- Inner half of a bed actuator's 220 V control box; hangs the box, under 0.6 kg, on the gear housing.
- Datum: housing's rear face and rod axis. "Out" is sideways from the axis.
- Housing: side face 24 mm out, 70 mm long. Upstanding rail 21.3 to 24 mm out, top 36.5 mm up, floor behind it 33 mm up. Groove in the underside (24 mm down): 10 to 13.5 mm out, 2.8 mm deep, open in front, closed 11.9 mm from the rear.
- A 4.2 mm tapping screw arrives from the far side, 93 mm forward, 32.5 mm up; seat 10.8 mm out, tip 21.5.
- Outer half: meets this one 42.5 mm out. Contents, 106 × 59 mm, reach 13.8 mm inward from there.
- Through the seam: two 15 mm plugs in the front end, 14.5 mm above and 4 mm below the axis; a 10 × 8 mm cord neck on top, 19 mm forward.
- 30,000 yearly.

The box should come off with one screw, so it slides on from the front. One hook reaches over the rail and one under the housing into the groove. Each has three lips, 10 mm wide, with 0.1 mm of play at the grip. The first lower lip meets the groove's closed end and sets the position. A lug then takes the screw, which stops the box from sliding back.

Mains parts lie inside, so the material is PC-ABS V0. The shell is 127 × 72 mm and 18 mm deep, with a 2.6 mm wall. This leaves 1.6 mm over the contents.

Lips that point back at the wall would normally need slides. Instead, the core reaches each lip through a window in the wall behind it, and the gear housing covers the windows once the box is on.

The lug's boss stands nearly 14 mm proud of the box, on ribs that run up the wall. Notches in the seam let the mains cord be laid in before the box is closed, and the two plugs be pushed in afterwards. Four screw wells join the halves.

The model, in CadQuery:

```python
"""Box base.

x runs forward from the box's middle, 61 mm ahead of the housing's rear face; y runs up from the box's bottom, 28 mm below the rod's axis;
z runs from the seam, 42.5 mm out, toward the rod's axis.
"""

import math
import cadquery as cq

AXIS_Z = 28
DRAFT = 0.6
HOUSING_HALF = 24
CLAMP_X, CLAMP_SEAT = 93, 10.5
CLAMP_Z = 32.5
RAIL_Y = 21.3
RAIL_TOP = 36.5
RAIL_FLOOR = 33
GROOVE_Y, GROOVE_DEPTH, GROOVE_END, GROOVE_DRAFT = (10, 13.5), 2.8, 11.9, 0.5  # lower rail for the box, whose first lip stops at its end
BOX_X, BOX_Y = 61, 42.5
BOX_L, BOX_FACE_L, BOX_HALF, BOX_R, BOX_BAND, BOX_WALL = 127, 123, 18, 4, 3, 2.6
BOX_H, BOX_SHOULDER = 72, 66
HOOK_X, HOOK_T, HOOK_LIPS, HOOK_LIP_W = (10, 68), 3, (17, 39, 61), 10
LUG_BOSS_D, LUG_SPAN, LUG_RISE = 9, 18, 8.5
INLET_X = -42
INLET_NECK = (10, 8)
BOX_SCREWS = [(x, y) for x in (-52.5, 52.5) for y in (10, 56.5)]
JACK_Y = (42.5, 24)
JACK_FACE = 59.8
JACK_HOLE = 15.2
DIN_BEAD_D, DIN_BEAD_L = 16, 1.7  # on each plug: it snaps behind the box's wall
TAPPING = {2.9: (5.5, 2.4, 2.3, 3.2), 4.2: (8, 3.5, 3.3, 4.5)}


def tan(degrees):
    return math.tan(math.radians(degrees))


def post(at, way, d, length, draft=DRAFT):
    """A boss or a core pin: d at its root, narrowing along its way."""
    at = cq.Vector(*at)
    if draft:
        solid = cq.Solid.makeCone(d / 2, d / 2 - length * tan(draft), length, at, way)
    else:
        solid = cq.Solid.makeCylinder(d / 2, length, at, way)
    return cq.Workplane(obj=solid)


def pilot(at, way, screw, depth):
    """A moulded hole for a tapping screw; it has the pilot's size halfway down."""
    return post(at, way, TAPPING[screw][2] + depth * tan(DRAFT), depth)


def slab(xs, ys, zs):
    (x0, x1), (y0, y1), (z0, z1) = sorted(xs), sorted(ys), sorted(zs)
    return cq.Workplane(origin=(x0, y0, z0)).box(x1 - x0, y1 - y0, z1 - z0, centered=False)


X = cq.Vector(1, 0, 0)
Z = cq.Vector(0, 0, 1)


def box_section(z, inset):
    """The box's outline at z from the seam: its top is gabled and its ends lean in."""
    f = max(abs(z) - BOX_BAND, 0) / (BOX_HALF - BOX_BAND)
    lean = abs(z) * tan(1.5)
    length, top = BOX_L - 2 * lean + f * (BOX_FACE_L - BOX_L + 1), BOX_H - lean + f * (BOX_SHOULDER - BOX_H + 0.5)
    outline = (
        cq.Sketch()
        .push([(0, (top + lean) / 2)])
        .rect(length - 2 * inset, top - lean - 2 * inset)
        .reset()
        .vertices()
        .fillet(BOX_R - inset)
        .reset()
    )
    return outline.moved(cq.Location(cq.Vector(0, 0, z)))


def box_half(inset=0.0):
    sections = [box_section(z, inset) for z in (0, BOX_BAND, BOX_HALF - inset)]
    half = cq.Workplane().placeSketch(*sections).loft(ruled=True)
    if inset < 1:
        half = half.faces(">Z").edges().fillet(2)
    return half


def box_openings():
    """Notches in the seam for the two plugs, wider inside for their beads, and for the mains cord."""
    openings = [slab((INLET_X - INLET_NECK[0] / 2, INLET_X + INLET_NECK[0] / 2), (BOX_H - 5, BOX_H + 1), (-INLET_NECK[1] / 2, INLET_NECK[1] / 2))]
    for y in JACK_Y:
        openings.append(post((JACK_FACE - 2, y, 0), X, JACK_HOLE, 7, 0))
        openings.append(post((JACK_FACE - 2, y, 0), X, DIN_BEAD_D + 0.4, DIN_BEAD_L + 2.1, 0))
    return openings


def hook_lips():
    """For each lip of the two hooks: (x, y from, y to, z of its gripping face), in the box's coordinates."""
    upper = [(x - BOX_X, AXIS_Z + RAIL_FLOOR + 0.4, AXIS_Z + RAIL_TOP + 0.3, BOX_Y - RAIL_Y + 0.1) for x in HOOK_LIPS]
    flank = lambda x: GROOVE_Y[1] + (x - HOOK_LIP_W / 2 - GROOVE_END) * tan(GROOVE_DRAFT)  # the lower lips follow the groove's draft
    lower = [(x - BOX_X, AXIS_Z - HOUSING_HALF - 0.2, AXIS_Z - HOUSING_HALF + GROOVE_DEPTH - 0.3, BOX_Y - flank(x) + 0.1) for x in HOOK_LIPS]
    return upper + lower


def hook_windows():
    """Each lip is moulded through a window in the wall behind it; the gear housing covers these."""
    windows = []
    for x, y0, y1, z in hook_lips():
        width, height = HOOK_LIP_W + 0.4, y1 - y0 + 0.6
        depth = z - (BOX_HALF - BOX_WALL - 3)
        flare = 2 * depth * tan(DRAFT)
        windows.append(
            cq.Workplane(origin=(x, (y0 + y1) / 2, z))
            .rect(width, height)
            .workplane(offset=-depth)
            .rect(width + flare, height + flare)
            .loft(ruled=True)
        )
    return windows


def make_box_base():
    """The shell toward the actuator, with the two hooks and the lug."""
    x0, x1 = (x - BOX_X for x in HOOK_X)
    lug = (CLAMP_X - BOX_X, AXIS_Z + CLAMP_Z)
    lug_end, (_, _, under, upper_grip), (_, over, _, lower_grip) = BOX_Y - CLAMP_SEAT - 0.3, *hook_lips()[::len(HOOK_LIPS)]
    base = box_half()
    for y0, y1, root, end in ((under, under + HOOK_T + 0.5, 8, upper_grip + 3), (over - HOOK_T, over, 14, lower_grip + 2.8)):
        hook = (
            cq.Workplane(origin=((x0 + x1) / 2, (y0 + y1) / 2, root))
            .rect(x1 - x0, y1 - y0)
            .extrude(end - root, taper=DRAFT)
        )
        base = base.union(hook)
    base = base.union(post((*lug, 8), Z, LUG_BOSS_D + 0.4, lug_end - 8))
    rib_l = LUG_BOSS_D / 2 - 1 + LUG_RISE
    ribs = (
        cq.Sketch()
        .rect(LUG_SPAN, 2.4)
        .push([(i * (LUG_SPAN / 2 - 1), 1 - LUG_BOSS_D / 2 + rib_l / 2) for i in (-1, 0, 1)])  # three ribs run up onto the gable
        .rect(2.2, rib_l)
        .reset()
        .clean()
    )
    base = base.union(cq.Workplane(origin=(*lug, 8)).placeSketch(ribs).extrude(lug_end - 8.6, taper=DRAFT))
    base = base.cut(box_half(BOX_WALL))
    base = base.cut(cq.Workplane().placeSketch(box_section(0, BOX_WALL / 2 - 0.05)).extrude(BOX_BAND - 0.8))  # step for the cover's lip
    base = base.cut(pilot((*lug, lug_end), -Z, 4.2, 14))
    for window in hook_windows():
        base = base.cut(window)
    for x, y0, y1, z in hook_lips():
        grow = (0, 1) if y0 > BOX_H / 2 else (-1, 0)
        base = base.union(slab((x - HOOK_LIP_W / 2, x + HOOK_LIP_W / 2), (y0 + grow[0], y1 + grow[1]), (z, z + 2.6)))
    for x, y in BOX_SCREWS:  # screw wells
        base = (
            base.union(post((x, y, BOX_HALF - 1), -Z, 9.8, BOX_HALF - 1, 1))
            .cut(post((x, y, BOX_HALF), -Z, 6.6, BOX_HALF - 2.5, 1))
            .cut(post((x, y, 0), Z, TAPPING[2.9][3], 2.5, 0))
        )
    for opening in box_openings():
        base = base.cut(opening)
    return base


result = make_box_base()
```
